On each end of a robot's lift shaft a lever has to stand exactly 11 mm from the ball bearing beside it, and this part keeps that distance on the 30.01 mm journal. An M10 end screw clamps lever, spacer and bearing inner ring against a shaft shoulder with about 27 kN; the ring is 41 mm across, with a rubber seal outside it that must not be touched, and the lever's hexagonal hole measures 30 mm over its corners. Yearly need: 3,200.

This is a plain ring in compression, so mild steel turned from bar is enough. The 11 mm length is the one size that matters, because it sets the lever's place, and both faces must be square to the bore.

The bore is 30.2 mm. It slides over the 30.01 mm journal by hand, and its face still bears on the lever all round, just outside the hexagon's corners. The outside is 38 mm, which leaves 1.5 mm to the edge of the bearing's inner ring, so the spacer turns with the ring and can't rub on the seal.

The area between 30.2 and 38 mm is 418 mm². The screw's 27 kN presses it with 65 MPa, well below the yield of S235, so the stack stays tight.

The model, in CadQuery:

```python
"""Spacer."""

import cadquery as cq

JOURNAL_D = 30
BEARING_X = 104
BEARING_W = 16
LEVER_X = 131

SPACER_D, SPACER_BORE, SPACER_L = 38, JOURNAL_D + 0.2, LEVER_X - BEARING_X - BEARING_W

spacer = cq.Workplane("XY").circle(SPACER_D / 2).circle(SPACER_BORE / 2).extrude(SPACER_L)

result = spacer
```
